A servo motor's holding brake grips a thin disc between two steel faces, and I need the disc that carries its friction rings. One ring, 60 inside and 78 outside, is bonded to each side.

The disc rides on a toothed hub: 20 straight-sided teeth, pitch diameter 40, tips 42, roots 38, tooth and gap equal at the pitch circle, flanks at 20° to the tooth's middle line. It must slide freely along the hub by about 0.1 mm each time the brake opens, on any hub from the batch. Turning play may be 0.7° at most.

Three spacers round the disc leave a circle of 80 mm free. The brake slips at 13.6 N m. The space is closed and warm, and loose rust would spoil the friction faces. 20,000 a year.

The disc must slide, yet hardly turn. I give each tooth flank 0.1 mm of play, which is 0.2 / 20 = 0.01 rad, or 0.6°. Tips and roots get 0.2 mm, so that only the flanks touch.

It is stamped from 1.5 mm strip. Hole and outline are cut at one stroke, so the friction rings run true to the hub. At 13.6 N m the teeth carry 680 N on 20 × 1.8 × 1.5 = 54 mm², or 13 MPa, so thicker strip would only add inertia.

Stainless 430 needs no plating, which could wear off the sliding teeth or weaken the bond of the friction rings. The outside is 78 mm, flush with the rings, and leaves 1 mm to the spacers all round.

The model, in build123d:

```python
"""Brake disc."""

import math
from build123d import *

CARRIER_T = 1.5
LINING_OD = 78
SPLINES, SPLINE_PITCH_D, SPLINE_DEPTH, SPLINE_FLANK = 20, 40, 1, 20
SPLINE_PLAY, SPLINE_ROOM = 0.1, 0.2  # at each flank, and over tips and roots


def slope(degrees):
    return math.tan(math.radians(degrees))


def polar(radius, angle):
    return radius * math.cos(math.radians(angle)), radius * math.sin(math.radians(angle))


def turned_by(points, angle):
    c, s = polar(1, angle)
    return [(x * c - y * s, x * s + y * c, *rest) for x, y, *rest in points]


def outline(points, plane=Plane.XY):
    """A face through (x, y) points; a third number rounds that corner."""
    with BuildSketch(mode=Mode.PRIVATE) as sketch:
        with BuildLine():
            Polyline(*[p[:2] for p in points], close=True)
        make_face()
        for radius in {p[2] for p in points if len(p) > 2}:
            spots = [p[:2] for p in points if p[2:] == (radius,)]
            fillet([v for v in sketch.vertices() if any(math.dist((v.X, v.Y), p) < 1e-4 for p in spots)], radius)
    face = sketch.sketch.face()
    return plane * (face if face.normal_at().Z > 0 else -face)


def spline_points(play=0.0, room=0.0):
    """The hub's teeth; with play and room, the gaps that they slide in."""
    pitch = SPLINE_PITCH_D / 2
    half = math.pi * pitch / SPLINES / 2 + play
    root, tip = ((pitch + rise, half - slope(SPLINE_FLANK) * rise) for rise in (room - SPLINE_DEPTH, room + SPLINE_DEPTH))
    tooth = [(root[0], -root[1]), (tip[0], -tip[1]), tip, root]
    return [p for k in range(SPLINES) for p in turned_by(tooth, 360 * k / SPLINES)]


with BuildPart() as disc:
    with BuildSketch():
        Circle(LINING_OD / 2)
        add(outline(spline_points(SPLINE_PLAY, SPLINE_ROOM)), mode=Mode.SUBTRACT)
    extrude(amount=CARRIER_T)

result = disc.part
```
